Users of a hand riveter change its screw-in tips with a small spanner that lives on the tool. Datum for the stowed position: the mouth of its pocket, measured upwards.

The tips have hexagons 9.85 mm across flats and 6 mm high, tapered towards the front. Three spares sit in a row, 26.5 mm apart, so there must be room to turn next to a neighbour. Tips are only nipped up by hand, with about 50 N at the spanner's far end.

The pocket is a slot in soft plastic, 12.8 mm wide and 1.9 mm thick, with its floor 22.5 mm below the mouth. It should hold the spanner by friction alone, with enough standing out to take hold of. While it is drawn out, its top may reach 85 mm.

It gets damp and oily. 100,000 a year, and it must cost next to nothing.

Cost asks for a flat blank: one stroke of a compound die cuts outline and hexagon from 2 mm C45. That thickness is also 0.1 mm more than the slot, which gives the friction. The blank is hardened, so that the hexagon's corners last, then tumbled and nickel plated.

The hexagon is 10.2 mm across flats, so it slips easily over 9.85 mm, with its corners rounded by 0.6 mm. The ring is 20 mm across. That leaves over 4 mm of steel outside the corners, and on a spare it stays clear of the next hexagon, whose corners begin about 20 mm away.

The shank is 12.5 mm wide for the slot and ends 58 mm from the ring's centre, with 4 mm corners to find the pocket. Stowed, the ring's centre stands 35.5 mm above the mouth, easy to take hold of. The neck below the ring is 10.5 mm wide; 50 N at the end bends it with only about 60 MPa.

The part in CadQuery (millimetres):

```python
"""Wrench. The origin is the ring's centre, and +Y points up when it is stowed; the pocket's mouth is then at y = -35.5."""

from math import acos, atan2, cos, hypot, pi, sin
import cadquery as cq

SPANNER = 10
WRENCH_T, WRENCH_RING_D, WRENCH_W, WRENCH_NECK = 2, 20, 12.5, (10.5, 16.5)
WRENCH_L = 58


def wrench_body():
    neck, drop = WRENCH_NECK[0] / 2, WRENCH_NECK[1]
    leave = atan2(-drop, neck) + acos(WRENCH_RING_D / 2 / hypot(neck, drop))
    flank = (WRENCH_RING_D / 2 * cos(leave), WRENCH_RING_D / 2 * sin(leave))
    return (
        cq.Workplane("XY")
        .moveTo(*flank)
        .threePointArc((0, WRENCH_RING_D / 2), (-flank[0], flank[1]))
        .lineTo(-neck, -drop)
        .lineTo(-WRENCH_W / 2, -drop - 2)
        .lineTo(-WRENCH_W / 2, -WRENCH_L)
        .lineTo(WRENCH_W / 2, -WRENCH_L)
        .lineTo(WRENCH_W / 2, -drop - 2)
        .lineTo(neck, -drop)
        .close()
        .extrude(WRENCH_T)
        .edges("|Z")
        .edges(cq.selectors.BoxSelector((-WRENCH_W, -drop - 3, -1), (WRENCH_W, -drop + 1, WRENCH_T + 1)))
        .fillet(1)
        .edges("|Z")
        .edges("<Y")
        .fillet(4)
    )


def wrench_hexagon():
    """For the tips' hexagons, nominally 10 mm across flats, with the play of ISO 691."""
    return (
        cq.Workplane("XY")
        .polygon(6, (SPANNER + 2 * 0.1) / cos(pi / 6))
        .extrude(WRENCH_T)
        .edges("|Z")
        .fillet(0.6)
    )


result = wrench_body().cut(wrench_hexagon())
```
